A tracked mower stands on two hollow beams, each a steel channel open downward. Close to each frame leg, which pushes on the channel's wall, something inside must keep the section square.

Heights count from the road rollers' axle line.
- Channel: 154 mm wide inside, underside of its web at +131, walls down to -28, inside bends of 3 mm radius.
- The leg pushes sideways on one wall with up to 2.5 kN and twists it with 270 N m, through a foot from +54 to +132.
- A sliding fork, 88 mm wide and centred, fills the space from +69 up to the web. It must pass through freely when the track is tensioned.
- The nearest roller is 132 mm across, with its axle 74 mm ahead. The track's guide horns pass below at -44.
- Mud and water reach it.
- 1,200 a year, four to a mower.

The part has to fill the channel, yet leave a gate for the fork. A flat plate across the channel does both, laser-cut from 3 mm S235 and welded in, with no tool to pay for.

It is 153 mm wide, which leaves 0.5 mm a side to slip it in, and its top corners are cut off to clear the bends. The gate is 92 mm wide and starts at +67, so the fork has 2 mm of air at each side and below.

Beside the gate a 30.5 mm upright is left on each side. In height, the leg's foot ends level with the web and with the solid plate below the gate. At worst its upper end pushes the web with 270 / 0.078 + 2,500 / 2 = 4.7 kN. Both uprights share that over a gate 64 mm high. The channel's thin web can't keep their tops from turning, so each bends from the solid plate up: 2.35 kN x 64 mm = 150 N m. Alone, with 3 x 30.5² / 6 = 465 mm³, an upright would see 323 MPa and yield. So each is welded to the channel's wall along its full height, and the wall bends with it: a strip 30 mm wide and 3 mm thick brings the section to 870 mm³ at the gate's edge, and the stress to 173 MPa. S235 carries that, but only with this weld. Below the gate the plate is solid down to -14, which ties both walls together and stays 30 mm above the horns.

The part in CadQuery (millimetres):

```python
"""Beam bulkhead. Keeps the beam's section square at a leg, and lets the idler fork through; origin on the rollers' axle line"""

import cadquery as cq

CARCASS = 16
LUG_H = 14
ROLLER_R = 66
ROLLER_Z = LUG_H + CARCASS + ROLLER_R
IDLER_Z = 186
IDLER_HALF = 30
BEAM_HALF = 80
BEAM_T = 3
BEAM_TOP = 230
BULKHEAD_T = 3
BULKHEAD_FOOT = 82
HUB_HALF = 68
SPACER_L = BEAM_HALF - BEAM_T - HUB_HALF
FORK_T = 5
FORK_FOOT = 21
FORK_HALF = IDLER_HALF + SPACER_L + FORK_T
ROOT_GAP = 0.5


def web_plate(half, foot, top, bend):
    """Fills a channel whose inside is 2 x half wide, clear of its bends."""
    side = [(half - ROOT_GAP, foot), (half - ROOT_GAP, top - bend - 1), (half - ROOT_GAP - bend - 1, top)]
    corners = [*side, *[(-x, z) for x, z in reversed(side)]]
    return cq.Workplane("XZ").polyline(corners).close().extrude(-BULKHEAD_T)


top, gate = BEAM_TOP - BEAM_T - ROLLER_Z, IDLER_Z - FORK_FOOT - 2 - ROLLER_Z
fork_gate = (
    cq.Workplane("XZ")
    .center(0, (gate + top + 5) / 2)
    .rect(2 * (FORK_HALF + 2), top + 5 - gate)
    .extrude(-BULKHEAD_T)
    .edges("|Y")
    .fillet(3)
)

result = web_plate(BEAM_HALF - BEAM_T, BULKHEAD_FOOT - ROLLER_Z, top, BEAM_T).cut(fork_gate)
```
